Turned by a steel hub on a gear motor at 37 rpm, this gear drives two rollers of a toy the same way, and must slip on the hub when a child pushes the toy: above 0.10 N m and below 0.25 N m, in both directions. Its two pinions run 15.95 mm from its axis and have nine teeth of module 0.55, 22.5° pressure angle and +0.25 shift, 6.3 mm over the tips and 3.1 mm wide; the hub has a 6 mm journal and, flush with the gear's outer face, a star 11.6 mm across and 1.5 mm thick with nine notches, 0.5 mm deep with 40° ramps. The room ends at radius 14.25 mm, 0.3 mm beyond that outer face (2.6 mm within radius 8 mm) and 3 mm behind it (4 mm within radius 5 mm); 30,000 a year, greased.

Gear and clutch spring are one moulding in acetal, which slides well on steel and stands repeated bending. There are 49 teeth, shifted by −0.25 to suit the pinions, so the rollers turn 5.4 times as fast. The tips reach radius 13.95 mm, and the 2.7 mm face stays within the pinions' width.

A collar on three spokes centres the gear on the journal. Between rim and collar run three bridges, 0.8 mm thick and about 17.8 mm long, each with a nose in a notch. The nose stiffens the middle and the fillets the ends, which leaves about 7 mm on each side to bend. Lifting 0.4 mm at a click therefore strains them by about 3 × 0.4 × 0.8 / 7² = 2.0%. Acetal snaps are commonly allowed 3% or so in repeated use, but that means dozens of openings, and this clutch clicks nine times a turn, so the bridges may tire or crack. I estimate the slip at 0.14 N m, to be tested when new and again after many thousands of clicks.

A barb on each bridge snaps over the star and keeps the gear on. Its lead-in starts 0.25 mm outside the star's rim, so the hub enters at any turn. Windows under the barbs let the mould draw straight.

The part in build123d (millimetres):

```python
"""Drive gear. Its outer face lies on z = 0. Spokes centre it on the hub, the bridges drive it, and their barbs snap over the star."""

import math
from build123d import *

FIT = 0.1  # play a side where mouldings slide together
LEAD = 0.3  # lead-in chamfers
MODULE, GEAR_TEETH, PINION_TEETH = 0.55, 49, 9
PRESSURE, SHIFT, BACKLASH, TIP_CLEAR = 22.5, 0.25, 0.18, 0.3
PINION_TIP_R = 3.15
GEAR_TIP_R = 13.95
GEAR_W = 2.7
CENTRES = MODULE * (GEAR_TEETH + PINION_TEETH) / 2
GEAR_RIM_R, GEAR_WEB, SPOKE_W, COLLAR_R, COLLAR_L = 11, 1.2, 1.4, 4.2, 3.6
BRIDGES, BRIDGE_IN, BRIDGE_T, WINDOW_FILLET = 3, 6.05, 0.8, 0.5
NOSE_LIFT, NOSE_TIP, NOSE_RAMP, BARB, BARB_W, BARB_H = 0.4, 0.4, 40, 0.4, 1.6, 1.8  # each barb's lead-in starts outside the star's rim
STAR_R = 5.8
HUB_D = 6
HUB_PLAY = 0.06


def tan(degrees):
    return math.tan(math.radians(degrees))


def polar(radius, degrees):
    return radius * math.cos(math.radians(degrees)), radius * math.sin(math.radians(degrees))


def turned(*points, arc=360):
    """A solid of revolution about z through (radius, z) points, centred on +x."""
    with BuildPart() as solid:
        with BuildSketch(Plane.XZ.rotated((0, 0, -arc / 2 if arc < 360 else 0))) as profile:
            Polygon(*points, align=None)
        revolve(profile.sketch, Axis.Z, arc)
    return solid.part


def toothed(teeth, shift, tip, root, thinner=0):
    """The outline of an involute gear with fully rounded roots, a tooth on +x."""
    pitch, pressure = MODULE * teeth / 2, math.radians(PRESSURE)
    base, foot = pitch * math.cos(pressure), root + 0.4 * MODULE
    half = (MODULE * (math.pi / 2 + 2 * shift * math.tan(pressure)) - thinner) / (2 * pitch) + math.tan(pressure) - pressure
    start = max(base, foot)
    radii = [start + (tip - start) * (k / 5) ** 2 for k in range(6)]
    flank = [(r, math.degrees(half - math.tan(a := math.acos(base / r)) + a)) for r in radii]
    with BuildSketch() as outline:
        with BuildLine():
            for k in range(teeth):
                mid, step = 360 * k / teeth, 360 / teeth
                for way in (-1, 1):
                    Spline([polar(r, mid + way * a) for r, a in flank])
                    if foot < base:
                        Line(polar(foot, mid + way * flank[0][1]), polar(base, mid + way * flank[0][1]))
                ThreePointArc(polar(tip, mid - flank[-1][1]), polar(tip, mid), polar(tip, mid + flank[-1][1]))
                ThreePointArc(polar(foot, mid + flank[0][1]), polar(root, mid + step / 2), polar(foot, mid + step - flank[0][1]))
        make_face()
    return outline.sketch


NOSE_R = STAR_R - NOSE_LIFT


def detent(deeper=0):
    """The plan of a nose on +x; deeper gives the notch that it sits in."""
    tip, base = NOSE_R - deeper, BRIDGE_IN + FIT
    narrow, wide = (NOSE_TIP / 2 + (r - NOSE_R) / tan(NOSE_RAMP) for r in (tip, base))
    with BuildSketch() as plan:
        Polygon((tip, narrow), (tip, -narrow), (base, -wide), (base, wide), align=None)
    return plan.sketch


with BuildSketch() as inner:
    Circle(GEAR_RIM_R)
    RegularPolygon(BRIDGE_IN, BRIDGES, major_radius=False, rotation=180 / BRIDGES, mode=Mode.INTERSECT)
with BuildSketch() as windows:
    add(inner.sketch)
    Circle(COLLAR_R, mode=Mode.SUBTRACT)
    with PolarLocations(GEAR_RIM_R / 2, BRIDGES, 180 / BRIDGES):
        Rectangle(GEAR_RIM_R + 1, SPOKE_W, mode=Mode.SUBTRACT)
    with BuildSketch(mode=Mode.ADD):
        Circle(GEAR_RIM_R)
        RegularPolygon(BRIDGE_IN + BRIDGE_T, BRIDGES, major_radius=False, rotation=180 / BRIDGES, mode=Mode.SUBTRACT)
    fillet(windows.vertices(), WINDOW_FILLET)
with BuildPart() as gear:
    extrude(toothed(GEAR_TEETH, -SHIFT, GEAR_TIP_R, CENTRES - PINION_TIP_R - TIP_CLEAR, BACKLASH), GEAR_W, dir=(0, 0, -1))
    extrude(inner.sketch, GEAR_W - GEAR_WEB, dir=(0, 0, -1), mode=Mode.SUBTRACT)
    extrude(windows.sketch, GEAR_W, dir=(0, 0, -1), mode=Mode.SUBTRACT)
    add(turned((0, -GEAR_W), (0, -COLLAR_L), (COLLAR_R - 2 * FIT, -COLLAR_L), (COLLAR_R - FIT, -GEAR_W)))
    bore, top = (HUB_D + HUB_PLAY) / 2, GEAR_WEB - GEAR_W
    add(turned((0, top), (0, -COLLAR_L), (bore, -COLLAR_L), (bore, top - LEAD), (bore + LEAD, top)), mode=Mode.SUBTRACT)
    for turn in range(0, 360, 360 // BRIDGES):
        extrude(Pos(0, 0, FIT) * detent().rotate(Axis.Z, turn), GEAR_W + FIT, dir=(0, 0, -1))  # the nose runs up into its barb
        with BuildSketch(Plane.XZ.rotated((0, 0, turn))):
            back, edge = BRIDGE_IN + BRIDGE_T, NOSE_R - BARB
            Polygon((back, 0), (back, FIT + BARB_H), (BRIDGE_IN, FIT + BARB_H), (edge, FIT + LEAD), (edge, FIT), (BRIDGE_IN, FIT), (BRIDGE_IN, 0), align=None)
        extrude(amount=BARB_W / 2, both=True)

result = gear.part
```
